The root of a rover's rear suspension arm is a pair of 15 mm aluminium cheeks, 22 mm apart. The wheel stands 195 mm to one side and, with the rover on two wheels, twists the arm with 325 N m, which tries to slide one cheek past the other. This part has to stop that; four are needed a year.

Take the pivot's axis as datum, x along the arm and y up. The arm's tube, 100 mm high and 4 thick, begins at x = 175. A 16 mm pin crosses the cheeks at (140, 92); its 20 mm seats are reamed through both cheeks after welding. The cheeks are rounded to 26 mm about the pin. Their lower edge runs from y = -57 at x = 95 to y = -50 at the tube. Between them, a disc of 62 mm radius turns about the pivot.

Two separate cheeks bend singly under twist; joined along their upper and lower edges, they act as one box. So I fill the gap with a solid 22 mm block of 6061 that can be welded to both.

It runs from x = 95, which leaves 33 mm to the turning disc, to the tube's end at 175, where it is welded as well. Its edges stay inside those of the cheeks to leave a ledge for the fillets: 7 mm round the pin, where its radius is 19, running out to nothing at the tube's end, and 4 to 11 mm below.

The pin's hole is 24 mm, so the 20 mm reamer passes without touching, and 7 mm of metal remains round it. The block is milled from plate, outline and hole in one set-up and the back in a second, which brings the thickness to the gap.

The part in FreeCAD (millimetres):

```python
"""Knuckle web. Welded above and below to both rear knuckles and to the end of the tube, it keeps the knuckles from shearing past each other."""

from math import acos, atan2, cos, hypot, pi, sin
import FreeCAD as App
import Part
from FreeCAD import Vector

ARM_H = 100
ARM_W = 60
ARM_WALL = 4
ARM_START = 175
KNUCKLE_T = 15
PIN_C = (140, 92)
KNUCKLE_WEB_T = ARM_W - 2 * (ARM_WALL + KNUCKLE_T)  # fills the gap between the rear knuckles
KNUCKLE_WEB_CORNER, KNUCKLE_WEB_EAR, KNUCKLE_WEB_HOLE = (95, 96), 19, 24


def belted(*discs):
    """The outline of a belt round discs (x, y, radius), taken anticlockwise; a radius of 0 is a corner."""
    def rim(disc, angle):
        x, y, r = disc
        return Vector(x + r * cos(angle), y + r * sin(angle), 0)

    following = discs[1:] + discs[:1]
    outs = []
    for (x0, y0, r0), (x1, y1, r1) in zip(discs, following):
        outs.append(atan2(y1 - y0, x1 - x0) - acos((r0 - r1) / hypot(x1 - x0, y1 - y0)))
    edges = []
    for disc, after, out, turned in zip(discs, following, outs, outs[1:] + outs[:1]):
        end = rim(after, out)
        edges.append(Part.LineSegment(rim(disc, out), end).toShape())
        if after[2]:
            middle = out + (turned - out) % (2 * pi) / 2
            edges.append(Part.Arc(end, rim(after, middle), rim(after, turned)).toShape())
    return Part.Face(Part.Wire(edges))


(x, y), foot = KNUCKLE_WEB_CORNER, ARM_WALL - ARM_H / 2
outline = belted((x, foot, 0), (ARM_START, foot, 0), (ARM_START, ARM_H / 2 + 8, 0), (*PIN_C, KNUCKLE_WEB_EAR), (x, y, 0))
web = outline.extrude(Vector(0, 0, KNUCKLE_WEB_T))
web = web.cut(Part.makeCylinder(KNUCKLE_WEB_HOLE / 2, KNUCKLE_WEB_T, Vector(*PIN_C, 0)))

result = web
Part.show(result)
```
